Design a two-bladed propeller for a toy quadcopter. Seen from above it turns clockwise. It lifts 0.27 N at 3,650 rpm in a hover and 0.43 N at 4,600 rpm, for no more than 5.9 mN m.

It sits on a plastic spindle whose end is 3.6 mm across, 18.7 mm above the lowest point the hub may reach. The spindle widens downward by 0.5 degrees a side. At its foot a cross tongue, 1.4 mm wide and 5.3 long, stands up 1.8 mm past that lowest point and gives the drive. A 1.4 x 5 mm screw with a head 2.7 mm across and 1.2 high enters the spindle's end from above and needs 3.5 mm of thread.

The hub passes through a 7.3 mm hole for its first 4.5 mm. The nearest rotor's axis is 150 mm away. Below the blades the body rises to about 11 mm at 67 mm from the axis. Blades will hit walls and furniture. Yearly need: 120,000.

Blades that hit furniture must bend and come back, so I mould it in polypropylene. At 135 mm it stays 15 mm clear of a like neighbour 150 mm away.

The chord is widest about 21 mm out, some 19 mm in plan, with the blade at 24 degrees. Toward the faster tip the blade flattens to 11 degrees and narrows. It is about 1.15 mm thick in the middle at that radius and 0.8 at the tip, with 0.6 mm edges that are blunt to the touch. The straight edge is high and leads clockwise.

The sleeve is 5.5 mm at its foot, well inside the 7.3 mm hole. Its bore follows the spindle's taper with 0.04 mm of room all round, so it centres over almost its full length. A slot 1.65 mm wide takes the tongue, so the screw needn't carry torque. The screw clamps a 1.2 mm web onto the spindle's end, which leaves 3.8 mm of thread, and its head lies sunk in a 3.5 mm well.

The model, in CadQuery:

```python
"""Clockwise propeller."""

import math
import cadquery as cq

DRAFT = 1
CLEAR = 1.6
CARRIER_Z = 37
CARRIER_T = 1.2
BUSH_PROUD = 0.2
GEAR_Z = CARRIER_Z + CARRIER_T + BUSH_PROUD
GEAR_HUB_L = 3.4
TONGUE = 1.4
TONGUE_H = 2.2
TONGUE_PLAY = 0.25
SPINDLE_D, SPINDLE_TOP, SPINDLE_DRAFT = 3.6, 60.9, 0.5  # the gear's spindle carries the propeller and takes its screw
SLEEVE_GAP = 0.4  # between gear and propeller, so that the propeller seats on the spindle's end
PROP_R, PROP_Z, SLEEVE_D, HUB_WELL = 67.5, GEAR_Z + GEAR_HUB_L + SLEEVE_GAP, 5.5, 3.5
HUB_TOP = 64 - PROP_Z
SLEEVE_BORE, SLEEVE_LEAD_IN, HUB_WEB = SPINDLE_D + 0.08, 0.3, 1.2
BLADE = [
    (0, 5.8, 62.6, -5.8, 62.6, 1.7, 1.4),
    (6, 5.8, 63.7, -7.2, 59.9, 1.9, 1.35),
    (13, 5.8, 63.9, -11, 56.8, 2.1, 1.25),
    (21, 5.8, 63.9, -13.5, 55.2, 2.1, 1.15),
    (30, 5.8, 63.9, -12.4, 56.3, 1.8, 1.05),
    (42, 5.7, 63.9, -9.6, 58.3, 1.3, 0.95),
    (55, 5.5, 63.9, -6.6, 60.3, 0.8, 0.85),
    (PROP_R, 5.2, 63.9, -3.7, 62.2, 0.4, 0.8),
]
TIP_ROUND, TIP_CORNER, BLADE_EDGE = 8, 2, 0.6  # the blunt edges are drawn square
BLADE_STRETCHES = (-PROP_R, -PROP_R + TIP_ROUND, -30, -10, 10, 30, PROP_R - TIP_ROUND, PROP_R)


def curve(rows, start=0.0):
    """A smooth function through rows (x, y). It leaves the first with the slope start and is level from the last on."""
    xs, ys = zip(*rows)
    steps = [b - a for a, b in zip(xs, xs[1:])]
    rates = [(b - a) / h for a, b, h in zip(ys, ys[1:], steps)]
    slopes = [start] + [0.0] * len(steps)
    for i in list(range(1, len(steps))) * 30:
        a, b = steps[i - 1], steps[i]
        slopes[i] = (b * (3 * rates[i - 1] - slopes[i - 1]) + a * (3 * rates[i] - slopes[i + 1])) / (2 * (a + b))

    def at(x):
        k = min(max(sum(a <= x for a in xs) - 1, 0), len(steps) - 1)
        h = steps[k]
        t = min(max((x - xs[k]) / h, 0), 1)
        return ys[k] + t * t * (3 - 2 * t) * (ys[k + 1] - ys[k]) + h * t * (1 - t) * ((1 - t) * slopes[k] - t * slopes[k + 1])

    return at


def peg(d, z0, z1, draft=DRAFT):
    """A round boss or pin on the z axis: d across at its free end z1, growing toward its root z0."""
    big = d / 2 + abs(z1 - z0) * math.tan(math.radians(draft))
    low, high = (big, d / 2) if z1 > z0 else (d / 2, big)
    base = cq.Vector(0, 0, min(z0, z1))
    return cq.Solid.makeCone(low, high, abs(z1 - z0), base) if draft else cq.Solid.makeCylinder(d / 2, abs(z1 - z0), base)


def lofted(*stretches):
    """One solid from lofts that follow each other, each a list of sections."""
    faces = [face for sections in stretches for face in cq.Solid.makeLoft(sections).Faces() if face.geomType() != "PLANE"]
    ends = [cq.Face.makeFromWires(stretches[0][0]), cq.Face.makeFromWires(stretches[-1][-1])]
    return cq.Solid.makeSolid(cq.Shell.makeShell(faces + ends))


def blade_line(x, s, hand):
    """The camber line at radius x, s from the trailing (0) to the leading edge (1), or the reverse where x is negative: its point, and the blade's thickness there."""
    r, flip = min(abs(x), PROP_R), -1 if x < 0 else 1
    s = s if flip > 0 else 1 - s
    lead_y, lead_z, trail_y, trail_z, camber, thick = (column(r) for column in blade_columns)
    nose_cut, tail_cut = (1 - math.sqrt(1 - (0.97 * max(0, 1 - (PROP_R - r) / size)) ** 2) for size in (TIP_ROUND, TIP_CORNER))
    t = 0.15 * tail_cut + s * (1 - 0.75 * nose_cut - 0.15 * tail_cut)
    y, z = trail_y + (lead_y - trail_y) * t, trail_z + (lead_z - trail_z) * t + 4 * camber * t * (1 - t)
    return cq.Vector(x, hand * flip * y, z - PROP_Z), BLADE_EDGE + (thick - BLADE_EDGE) * (1 - (2 * s - 1) ** 4)


def blade_column(i):
    """One column of the blade's rows as a function of the radius; at the hub each leading edge runs on into the other blade's trailing edge."""
    rows = [(row[0], row[i]) for row in BLADE]
    beyond = (2 * PROP_R - rows[-2][0], 2 * rows[-1][1] - rows[-2][1])
    return curve([*rows, beyond], {2: 0.33, 4: -0.33}.get(i, 0))


blade_columns = [blade_column(i) for i in range(1, 7)]


def blade_stations(a, b):
    """Six radii from a to b, closer together toward a tip."""
    ease = lambda t: math.sin(t * 1.35) / math.sin(1.35)
    return [a + (b - a) * (ease(k / 5) if b == PROP_R else 1 - ease(1 - k / 5) if a == -PROP_R else k / 5) for k in range(6)]


def blade_section(x, hand):
    """The wire round the blade at x: its back, one edge, its face, the other edge."""
    line = [blade_line(x, k / 8, hand) for k in range(9)]
    top, bottom = ([p + cq.Vector(0, 0, way * thick / 2) for p, thick in line] for way in (1, -1))
    spline = lambda points: cq.Edge.makeSpline(points, parameters=list(range(9)))
    return cq.Wire.assembleEdges(
        [spline(top), cq.Edge.makeLine(top[-1], bottom[-1]), spline(bottom[::-1]), cq.Edge.makeLine(bottom[0], top[0])]
    )


def blades(hand):
    """Both blades as one solid, lofted through their sections from tip to tip."""
    return lofted(*[[blade_section(x, hand) for x in blade_stations(a, b)] for a, b in zip(BLADE_STRETCHES, BLADE_STRETCHES[1:])])


def hub_sleeve():
    return peg(SLEEVE_D, HUB_TOP, 0, 0.65)


def hub_pins():
    """The hub's hollows. From below: the taper that fits the gear's spindle, its lead-in and the slot for the gear's tongue. From above: the screw's well."""
    seat = SPINDLE_TOP - PROP_Z
    mouth = SLEEVE_BORE / 2 + seat * math.tan(math.radians(SPINDLE_DRAFT))
    lead_in = cq.Solid.makeCone(mouth + SLEEVE_LEAD_IN, mouth - SLEEVE_LEAD_IN, 4 * SLEEVE_LEAD_IN)
    slot = cq.Workplane("XY").box(SLEEVE_D + 2, TONGUE + TONGUE_PLAY, TONGUE_H, centered=(True, True, False))
    groove = (  # clears the gate's mark on the spindle
        cq.Workplane("XY", origin=(0, 0, seat))
        .rect(SLEEVE_BORE - 0.4, CLEAR + 0.2)
        .extrude(0.2)
        .edges("|Z")
        .fillet(0.5)
    )
    well = [peg(HUB_WELL, HUB_TOP + 2, seat + HUB_WEB), peg(CLEAR, seat + 0.2, seat + HUB_WEB, 0)]
    return [peg(SLEEVE_BORE, 0, seat, SPINDLE_DRAFT), lead_in, slot, groove, *well]


hand = -1

prop = cq.Workplane(obj=blades(hand)).union(hub_sleeve())
for pin in hub_pins():
    prop = prop.cut(pin)

result = prop
```
